The rear end of a servo motor holds a position encoder that must stay clean and dry. This part closes it in.

Datum: the seam with the housing in front, z rearward, motor axis in the middle.
- Outline at the seam: 80 mm square with corner grooves, mouths 25 mm and roots 25.5 mm from the centre lines.
- The housing's spigot is 69.94 mm across and 4.2 mm long, with a 1.5 mm O-ring.
- Four M3 threads, 6 mm deep, at (-36.2, 21) and its quarter turns. Screw heads stay inside the outline.
- The encoder fills a 66 mm circle to z = 8 and a 52 mm circle to z = 29. Its wires pass above it.
- On top, centred at z = 7, sits a 12 x 23 mm cable outlet: two M3 screws 16 mm apart, and a seal with a 5.4 mm skirt between them. It may pull with 60 N.
- IP55, indoors; up to 95 °C inside. At most 40 mm long.
- 20,000 a year.

The cover needs a round sealing seat inside a grooved square, plus screw lugs, so it is die-cast in A380 and painted. Only the seat and the outlet's holes are machined.

The seat is turned to 70 mm and 4.5 mm deep, 0.3 mm more than the spigot, so the seam closes first. A 0.5 mm chamfer leads the O-ring in. Behind it the room tapers by 1.5 degrees to a 3 mm rear wall at z = 31, 2 mm clear of the encoder.

The screw lugs end at z = 24.5, which sinks the heads below the 34 mm rear face. Their holes are cored, widening from 3.4 mm to 4.4 mm at the seam. Four more cored holes lighten the thick shoulders.

The outside has 0.8 degrees of draft. The outlet's holes are therefore drilled square to that sloping face, so the seal is squeezed evenly. Its threads are blind, 4.5 mm deep, with ribs behind them, so water cannot follow a screw inside.

The model, in CadQuery:

```python
"""Encoder cover."""

import math
import cadquery as cq

SIDE = 80
GROOVE_AT, GROOVE_ROOT, GROOVE_R = 25, 25.5, 6.5  # corner grooves: mouth and root from the middle, root radius
EDGE_R = 1.8
FRAME_L, BRACKET_T, HOUSING_L, COVER_L = 103.5, 7.5, 44.5, 34
BRACKET_Z = FRAME_L
HOUSING_Z = BRACKET_Z + BRACKET_T
COVER_Z = HOUSING_Z + HOUSING_L
COVER_DRAFT = 0.8
CORE_DRAFT = 1.5
LEAD_IN, STEP_CHAMFER, CAST_R = 0.5, 0.3, 1.5
M3_CLEAR = 3.4
SEAT_D, SEAT_L = 70, 4.5
COVER_SCREW_AT, COVER_NOTCH_AT, COVER_NOTCH_R, COVER_LUG = (-36.2, 21), (-31, 16.5), 3.5, 24.5
COVER_EDGE_R = 1.2
COVER_LUG_R = 0.6
CAST_ROOM_D = 69.2
COVER_WALL = 3
ENCODER_WIRE_HOLE, ENCODER_OUTLET_THREAD, COVER_RIB_Y, COVER_RIB_R = 5.5, 4.5, 34.6, 2.4
CORE_HOLE_AT, CORE_HOLE_D = (-20, 34.6), 5.6  # cored holes that lighten the shoulders
LONG_CORE = 28
SCREW_CORE_DRAFT = 1.2
ENCODER_OUTLET_Z = 162.5
ENCODER_SCREW_Y = 8


def tan(degrees):
    return math.tan(math.radians(degrees))


def pinwheel(at):
    """A point and its three quarter turns about the axis."""
    x, y = at
    return [(x, y), (-y, x), (-x, -y), (y, -x)]


def body_section(notched=False):
    """The square with its four corner grooves; notched: with the steps for the cover's screws."""
    half = SIDE / 2
    corner = [(-GROOVE_AT, half), (-GROOVE_ROOT, GROOVE_ROOT), (-half, GROOVE_AT)]
    points = [pinwheel(p)[k] for k in range(4) for p in corner]
    notch_ends = pinwheel((COVER_NOTCH_AT[0], GROOVE_ROOT)) if notched else []

    def sharp(v):
        on_side = max(abs(v.X), abs(v.Y)) > half - 0.01
        return on_side or any(math.dist((v.X, v.Y), p) < 1 for p in notch_ends)

    section = (
        cq.Sketch()
        .polygon([*points, points[0]])
        .vertices()
        .filter(lambda v: max(abs(v.X), abs(v.Y)) < half - 1)
        .fillet(GROOVE_R)
        .reset()
    )
    if notched:
        notch = cq.Sketch().rect(half, half).vertices().fillet(COVER_NOTCH_R).reset()
        middle = (COVER_NOTCH_AT[0] - half / 2, COVER_NOTCH_AT[1] + half / 2)
        section = section.push(pinwheel(middle)).face(notch, mode="s").reset()
    return section.vertices().filter(sharp).fillet(EDGE_R).reset()


def drafted_body(length, angle, notched=False):
    """The body's section from z = 0, narrowing toward the rear."""
    return cq.Workplane("XY").placeSketch(body_section(notched)).extrude(length, taper=angle)


def cast_room(depth):
    """The cover's cast room, with the turned seat for the housing's spigot at its mouth."""
    wall = lambda z: CAST_ROOM_D / 2 - z * tan(CORE_DRAFT)
    return (
        cq.Workplane("XZ")
        .polyline([(0, 0), (SEAT_D / 2 + LEAD_IN, 0), (SEAT_D / 2, LEAD_IN), (SEAT_D / 2, SEAT_L), (wall(SEAT_L), SEAT_L), (wall(depth), depth), (0, depth)])
        .close()
        .revolve(360, (0, 0, 0), (0, 1, 0))
        .faces(">Z")
        .edges()
        .fillet(CAST_R)
    )


def core_pin(d, depth, angle=CORE_DRAFT):
    """What a tapered core pin leaves: from z = 0 to that depth."""
    pin = cq.Solid.makeCone(d / 2, d / 2 - depth * tan(angle), depth)
    return cq.Workplane(obj=pin).faces(">Z").edges().fillet(1).val()


def placed(shape, points):
    """Copies of a shape at the points."""
    return cq.Workplane("XY").pushPoints(points).eachpoint(lambda loc: shape.moved(loc))


OUTLET_SEAT = cq.Plane(
    origin=(0, SIDE / 2 - (ENCODER_OUTLET_Z - COVER_Z) * tan(COVER_DRAFT), ENCODER_OUTLET_Z - COVER_Z),
    xDir=(1, 0, 0),
    normal=(0, math.cos(math.radians(COVER_DRAFT)), math.sin(math.radians(COVER_DRAFT))),
)  # square to the cover's drafted top

rib_z = SEAT_L + STEP_CHAMFER
rib_l = COVER_L - COVER_WALL - rib_z
lugs = drafted_body(COVER_LUG, COVER_DRAFT).faces(">Z").edges().fillet(COVER_LUG_R)
screw_core = cq.Solid.makeCone(M3_CLEAR / 2 + COVER_LUG * tan(SCREW_CORE_DRAFT), M3_CLEAR / 2, COVER_LUG)
rib = cq.Solid.makeCone(COVER_RIB_R, COVER_RIB_R + rib_l * tan(CORE_DRAFT), rib_l)

# wire hole and two M3 under the outlet
wire_hole = cq.Workplane(OUTLET_SEAT).circle(ENCODER_WIRE_HOLE / 2).extrude(-SIDE / 4)
outlet_threads = (
    cq.Workplane(OUTLET_SEAT)
    .pushPoints([(-ENCODER_SCREW_Y, 0), (ENCODER_SCREW_Y, 0)])
    .circle(3 / 2)
    .extrude(-ENCODER_OUTLET_THREAD)
)

cover = (
    drafted_body(COVER_L, COVER_DRAFT, notched=True)
    .faces(">Z")
    .edges()
    .fillet(COVER_EDGE_R)
    .union(lugs)
    .cut(cast_room(COVER_L - COVER_WALL))
    .cut(placed(screw_core, pinwheel(COVER_SCREW_AT)))
    .cut(placed(core_pin(CORE_HOLE_D, LONG_CORE), pinwheel(CORE_HOLE_AT)))
    .union(placed(rib, [(s * ENCODER_SCREW_Y, COVER_RIB_Y, rib_z) for s in (-1, 1)]))  # ribs under the outlet's threads
    .cut(wire_hole)
    .cut(outlet_threads)
)

result = cover
```
